150 picking robots a year each need a shaft that takes the turning motion from a strain wave gear to the gripper.

Datum: gripper face; heights run upward.

- Gripper: six M4 screws on 32 mm, 20 mm spigot up to 3 mm long, 3 mm pin on the screws' circle midway between two of them.
- Housing ends at height 12.5.
- Lip seal for a 30 mm shaft, heights 13 to 17.
- Two angular contact bearings, 25 mm bore, at 17.5 to 24.5 and 27.5 to 34.5; touch inner rings inside 28.4 mm only. A ring nut, 3.5 mm thick, M25 × 0.75, clamps them from above.
- Gear cup on top: face at height 39, 11 mm bore 3 mm long, six M3 screws on 17 mm.
- 100 N at the gripper, 9 N m peak torque, ±360°.
- The lower end is splashed and wiped.
- Air reaches the gripper by its own hose.

The lower end is wet and a rubber lip runs just above it. Aluminium would wear under the lip and plain steel would rust, so I turn the spindle from 303 stainless. No air has to pass, so it stays solid.

The tool flange is 38 mm across and 11 mm thick. That holds M4 threads 8 mm deep without breaking through. The lip above the flange and the solid shaft keep grease and water apart. A 20 H7 recess and a 3 H7 hole locate the gripper. The recess is 3.5 mm deep, which leaves 0.5 mm above the longest spigot. At 3 mm deep it would leave a 3 mm spigot no clearance, and could hold the gripper off the flange's face.

Above the flange follow a ground 30 mm seal land, a 28.4 mm shoulder that meets only the inner ring, and a ground journal of 25.01 mm. The journal ends 1.5 mm below the ring nut's face, so the nut always finds full thread.

An 11 mm pilot on top centres the gear cup. Its six screws are on a small circle: 9 N m is 9 / (6 × 0.0085) = 176 N on each. Pilot, thread, journal and land are turned in one chucking.

The model, in CadQuery:

```python
"""Tool spindle. Z points up; the gripper's face lies at z = -66, so a height above that face is z + 66."""

import math
import cadquery as cq

PITCH = {3: 0.5, 4: 0.7, 5: 0.8, 6: 1, 8: 1.25, 12: 1.75}
TAP_DRILL = {3: 2.5, 4: 3.3, 5: 4.2, 6: 5, 8: 6.8, 12: 10.2}
POINT = math.tan(math.radians(20)) / 2  # length of a 140 degree drill point, in diameters
LEAD_IN = 0.5
SPLINE_Z = -8.5
FLEX_L = 18.5
FLEX_BOSS, FLEX_BORE, FLEX_PCD = (23, 3), 11, 17
BEARING, BEARING_Z, BEARING_GAP, BEARING_PRESS = (25, 37, 7), -48.5, 3, 0.01  # two 71805 angular contact bearings, back to back on a k5 journal
SHOULDER_D, SEAL = (28.4, 34), (30, 37, 4)  # what bears on the inner and on the outer rings; lip seal
RETAINER_PITCH = 0.75
FLANGE_D, FLANGE_Z, FLANGE_T, FLANGE_BEVEL = 38, -66, 11, 1
FLANGE_PCD, FLANGE_THREAD, FLANGE_RECESS, FLANGE_PIN = 32, 8, (20, 3.5), (3, 5)  # the recess is 0.5 deeper than the longest spigot


def sin(angle):
    return math.sin(math.radians(angle))


def cos(angle):
    return math.cos(math.radians(angle))


def turned(angle, x, y=0):
    return (x * cos(angle) - y * sin(angle), x * sin(angle) + y * cos(angle))


def ring_of(count, diameter, start=0):
    return [turned(start + 360 * k / count, diameter / 2) for k in range(count)]


SPINDLE_TOP = SPLINE_Z - FLEX_L
SPACER_Z = BEARING_Z + BEARING[2]
RETAINER_Z = SPACER_Z + BEARING_GAP + BEARING[2]
JOURNAL_END = RETAINER_Z - 2 * RETAINER_PITCH


def lathe(*points):
    """Half section in (radius, z), revolved about Z."""
    return cq.Workplane("XZ").polyline(points).close().revolve(360, (0, 0, 0), (0, 1, 0))


def tapped(d, depth):
    """Blind tapped hole along -Z, drilled two pitches deeper."""
    core, floor = TAP_DRILL[d], depth + 2 * PITCH[d]
    return lathe((0, 0), (d / 2, 0), (d / 2, -depth), (core / 2, -depth), (core / 2, -floor), (0, -floor - POINT * core))


def reamed(d, depth):
    """Blind H7 dowel hole along -Z, with its lead-in."""
    r, core = d / 2, d - 0.2
    return lathe((0, 0), (r + 0.3, 0), (r, -0.3), (r, -depth), (core / 2, -depth), (core / 2, -depth - 1), (0, -depth - 1 - POINT * core))


def bored(d, depth, lead=LEAD_IN):
    """Flat-bottomed seat along -Z, with its lead-in."""
    return lathe((0, 0), (d / 2 + lead, 0), (d / 2, -lead), (d / 2, -depth), (0, -depth))


def placed(tool, plane, points):
    """Copies of a tool at points on a plane."""
    return cq.Workplane(plane).pushPoints(points).eachpoint(lambda loc: tool.val().moved(loc), True)


FLEX_SCREWS = ring_of(6, FLEX_PCD)
FLEX_FACE = cq.Plane((0, 0, SPINDLE_TOP), (1, 0, 0), (0, 0, 1))
TOOL_FACE = cq.Plane((0, 0, FLANGE_Z), (1, 0, 0), (0, 0, -1))
FLANGE_PIN_AT = turned(30, FLANGE_PCD / 2)

r, land, journal, crest, pilot = FLANGE_D / 2, SEAL[0] / 2, (BEARING[0] + BEARING_PRESS) / 2, BEARING[0] / 2, (FLEX_BORE - 0.02) / 2
back, top = FLANGE_Z + FLANGE_T, SPINDLE_TOP + FLEX_BOSS[1]
spindle = (
    lathe((0, FLANGE_Z), (r - 0.3, FLANGE_Z), (r, FLANGE_Z + 0.3), (r, back - FLANGE_BEVEL), (r - FLANGE_BEVEL, back), (land, back), (land, BEARING_Z - 1),
          (SHOULDER_D[0] / 2, BEARING_Z), (journal, BEARING_Z), (journal, JOURNAL_END), (crest, JOURNAL_END + LEAD_IN), (crest, SPINDLE_TOP - LEAD_IN),
          (crest - LEAD_IN, SPINDLE_TOP), (pilot, SPINDLE_TOP), (pilot, top - LEAD_IN), (pilot - LEAD_IN, top), (0, top))
    .cut(placed(tapped(3, 8), FLEX_FACE, FLEX_SCREWS))
    .cut(placed(bored(*FLANGE_RECESS), TOOL_FACE, [(0, 0)]))
    .cut(placed(tapped(4, FLANGE_THREAD), TOOL_FACE, ring_of(6, FLANGE_PCD)))
    .cut(placed(reamed(*FLANGE_PIN), TOOL_FACE, [FLANGE_PIN_AT]))
)

result = spindle
```
